A driverless vehicle carries its battery low in the frame and gives it up through a rear hatch. This part holds the battery and guides it out.

Lengths run rearward from the front face of a 12 mm bulkhead, heights from the sill of its window.

1. Battery: 510 × 250 × 166 mm, 42 kg, its long edges and those of its inner end chamfered 3. Home, its inner end is at −276 and its outer end at +234.
2. Two ears on the battery, 34 high, have their backs at +230. Their M6 screws are 143 either side of the middle and 39 above the battery's base.
3. The window is 340 wide and 175 high. The frame's top plate is 195 above the sill. Both can carry the part.
4. Behind the bulkhead, stay within 170 of the middle and short of the hatch at +340. Nothing may hang below the sill.
5. The battery slides out by hand, resting its full weight on the outer edge.
6. 60 a year.

The battery's centre, at −21, lies between the bulkhead and the inner end, so a tray supported at those two places can't tip when the battery is home. I fold it from 4 mm S235. The floor lies on the sill, and its inner end turns up to be welded under the top plate.

Side walls rise 56 above the floor and leave the battery 2 mm a side. They also make the overhang a channel. Their outer ends fold outward into ears, tapped M6, that meet the battery's own. These holes start only 3 mm from the bend, so they are drilled and tapped after folding. At the foot of the walls the bends are 6 inside and just touch the battery's chamfers, which keeps it in the middle.

The floor runs on to +302 as a flat lip, so the battery is still supported as it comes through the hatch. With all 412 N on its edge, 82 mm past the walls, the lip sees 34 N m over 234 × 4² / 6, or 54 MPa. The 4 mm floor and the battery together stand 170 high, which passes the 175 window.

The part in CadQuery (millimetres):

```python
"""Battery tray. A channel on the sill of the rear bulkhead. Its inner end is folded up to hang from the top plate; its ears take the battery's two screws.

x runs rearward, with the bulkhead's front face at x = 358; the sill of its window is at z = 75.
"""

import cadquery as cq

LEDGE_Z = 287
SHEET = 2
TOP_T = 15
TOP_Z = LEDGE_Z - SHEET  # the upper face of the frame's top plate
UNDER_Z = TOP_Z - TOP_T
BATTERY, BATTERY_END, BATTERY_PLAY = (510, 250, 166), 592, 2  # it slides out through the rear hatch
EAR_Z = 118
EAR_H = 34
EAR_T = 4
EAR_SCREW_Y = 143
TRAY_Z = 75
TRAY_T = 4
TRAY_R = 6
TRAY_END = 660
TRAY_EAR_Y = 162
BATTERY_Z = TRAY_Z + TRAY_T

EAR_FACE_X = BATTERY_END - EAR_T
EAR_SCREWS = [(s * EAR_SCREW_Y, EAR_Z) for s in (-1, 1)]

t, r = TRAY_T, TRAY_R
outer = r + t  # the outer radius of the bends
start, end, flat = BATTERY_END - BATTERY[0] - BATTERY_PLAY + r, EAR_FACE_X - t - r, BATTERY[1] / 2 + BATTERY_PLAY - r
side, floor_w = end - start - 2 * t, 2 * (flat - t)
wall_top = EAR_Z + EAR_H / 2

# The floor, folded up into the hanger at its inner end
floor = (
    cq.Workplane("XZ")
    .moveTo(TRAY_END, TRAY_Z)
    .lineTo(start, TRAY_Z)
    .tangentArcPoint((-outer, outer))
    .lineTo(start - outer, UNDER_Z)
    .lineTo(start - r, UNDER_Z)
    .lineTo(start - r, BATTERY_Z + r)
    .tangentArcPoint((r, -r))
    .lineTo(TRAY_END, BATTERY_Z)
    .close()
    .extrude(floor_w / 2, both=True)
)

# The channel with its two side walls
channel = (
    cq.Workplane("YZ", origin=(end - side, 0, 0))
    .moveTo(-flat - outer, wall_top)
    .lineTo(-flat - outer, TRAY_Z + outer)
    .tangentArcPoint((outer, -outer))
    .lineTo(flat, TRAY_Z)
    .tangentArcPoint((outer, outer))
    .lineTo(flat + outer, wall_top)
    .lineTo(flat + r, wall_top)
    .lineTo(flat + r, BATTERY_Z + r)
    .tangentArcPoint((-r, -r))
    .lineTo(-flat, BATTERY_Z)
    .tangentArcPoint((-r, r))
    .lineTo(-flat - r, wall_top)
    .close()
    .extrude(side)
)

# An ear, folded outward from the end of a wall and rooted in it
ear = (
    cq.Workplane("XY", origin=(0, 0, EAR_Z - EAR_H / 2))
    .moveTo(EAR_FACE_X, TRAY_EAR_Y)
    .lineTo(EAR_FACE_X, flat + r + outer)
    .tangentArcPoint((-outer, -outer))
    .lineTo(end - t, flat + r)
    .lineTo(end - t, flat + outer)
    .lineTo(end, flat + outer)
    .tangentArcPoint((r, r))
    .lineTo(EAR_FACE_X - t, TRAY_EAR_Y)
    .close()
    .extrude(EAR_H)
)

screws = (
    cq.Workplane("YZ", origin=(EAR_FACE_X, 0, 0))
    .pushPoints(EAR_SCREWS)
    .circle(6 / 2)
    .extrude(-t)
)

result = floor.union(channel).union(ear).union(ear.mirror("XZ")).cut(screws)
```
